Two of these screws hinge a pull handle to the case of a plug-in module, 120,000 a year. From outside inwards, each passes a case ear 1 mm thick with a 4.2 mm hole, countersunk to 5.6 at 90°, then a wave washer that must stay squeezed to 0.4 mm, and enters an M3 thread in the handle's leg, 2 mm thick. The screw turns with the handle, carries 40 N across its axis, or 80 N if one side takes it all, and may not stand out of the ear's outer face, since the bay wall is 0.3 mm away.

The washer needs a fixed gap, so the screw is shouldered: it tightens on the leg, not on the ear, and thread lock keeps the swinging handle from working it loose. The shoulder ends 1.35 mm below the head's face, which is 1 mm of ear and 0.4 of washer, less the 0.05 that the head sinks. At 4 mm diameter it turns freely in the 4.2 hole.

The 90° head is 5.5 mm across, 0.1 less than the countersink, so the washer draws it 0.05 under the ear's face. With a shoulder ending at 1.4 mm that would open the washer's gap to 0.45 mm, 0.05 too much; ending at 1.35 mm, it keeps the gap at 0.4. A cross recess 1 mm deep drives it.

Below the shoulder, a 2.4 mm undercut 0.4 long lets the shoulder seat squarely. The M3 thread then ends flush with the leg's inner face. The undercut is the weakest section: 80 N acting 0.9 mm away bends it to 72 / 1.36 = 53 MPa, which is little for steel.

At 120,000 a year it is cold-headed from C10C wire, thread-rolled and zinc-plated.

The model, in CadQuery:

```python
"""Pivot screw."""

import cadquery as cq

T = 1
SINK_D = 5.6
SUNK = 0.05  # the head is smaller than its 90° countersink by this all round, and sinks as far
HANDLE_T = 2
WAVE = 0.4  # the wave washer is squeezed from 0.7 to this
SHOULDER_D = 4
PIVOT_THREAD = HANDLE_T
UNDERCUT_D = 2.4
UNDERCUT_L = 0.4


def cross(span):
    """The section of a cross recess."""
    return cq.Sketch().rect(span, 0.8).rect(0.8, span).clean()


head, shoulder = SINK_D / 2 - SUNK, T + WAVE - SUNK
screw = (
    cq.Workplane("XZ")
    .polyline([
        (0, 0),
        (head, 0),
        (SHOULDER_D / 2, SHOULDER_D / 2 - head),
        (SHOULDER_D / 2, -shoulder),
        (UNDERCUT_D / 2, -shoulder),
        (UNDERCUT_D / 2, -shoulder - UNDERCUT_L),
        (1.5, -shoulder - UNDERCUT_L),
        (1.5, -shoulder - PIVOT_THREAD),
        (0, -shoulder - PIVOT_THREAD),
    ])
    .close()
    .revolve(360, (0, 0, 0), (0, 1, 0))
    .cut(cq.Workplane("XY").placeSketch(cross(2.8)).extrude(-1))
)

result = screw
```
